A sliding power supply has to touch the metal roof of its bay, and this small spring makes that contact, two to a unit and 400,000 a year. It fixes itself, without a fastener, to a web in the unit's 0.8 mm steel cover, 8.6 mm long in the sliding direction between two slots that are each 5.2 mm wide across it and 1.4 mm long. The roof lies 0.4 to 0.7 mm above the cover's outer face and slides on from either direction at every insertion and removal, and a film is stuck flat over whatever shows on the cover's underside.

Spring-temper phosphor bronze conducts, springs and resists corrosion. At 0.1 mm thick and 4.6 mm wide the clip comes off a small progressive die.

Both ends curl round the web's edges on a 0.4 mm inner radius, half the cover's thickness. Short 0.4 mm feet end underneath, so only 0.1 mm lies between cover and film.

Over the web the strip rises at 12° from both ends to a crest 1.0 mm above the cover. The roof therefore squeezes it by 0.3 to 0.6 mm and meets a gentle slope in either direction.

As a beam on an 8.6 mm span, the worst squeeze gives 6Etδ / L² = 6 × 110,000 × 0.1 × 0.6 / 74, about 535 MPa, with a force near 2 N. Strip of 0.2 mm would double that stress, too much for the bronze. Flattening pushes each end out by about 0.1 mm, and the slots leave 0.9 mm for it.

The model, in CadQuery:

```python
"""Earthing clip. Both ends curl round the web between two slots of the cover; z = 0 is the cover's underside."""

from math import radians, tan
import cadquery as cq

T = 0.8  # sheet
CLIP_W = 4.6
CLIP_T = 0.1
CLIP_SPAN = 8.6
CLIP_SLOPE = 12
CLIP_FOOT = 0.4

r = T / 2
# centres of the three bends
corner = CLIP_SPAN / 2
crest = (0, r + corner * tan(radians(CLIP_SLOPE)))
bends = [(-corner, r), (corner, r), crest]

section = cq.Workplane("YZ").workplane(offset=-CLIP_W / 2)
inside = section.polyline(bends).close().offset2D(r).extrude(CLIP_W)
clip = section.polyline(bends).close().offset2D(r + CLIP_T).extrude(CLIP_W).cut(inside)

# opening between the two feet
clip = clip.cut(cq.Workplane("XY").box(2 * CLIP_W, CLIP_SPAN - 2 * CLIP_FOOT, 4 * CLIP_T))

result = clip
```
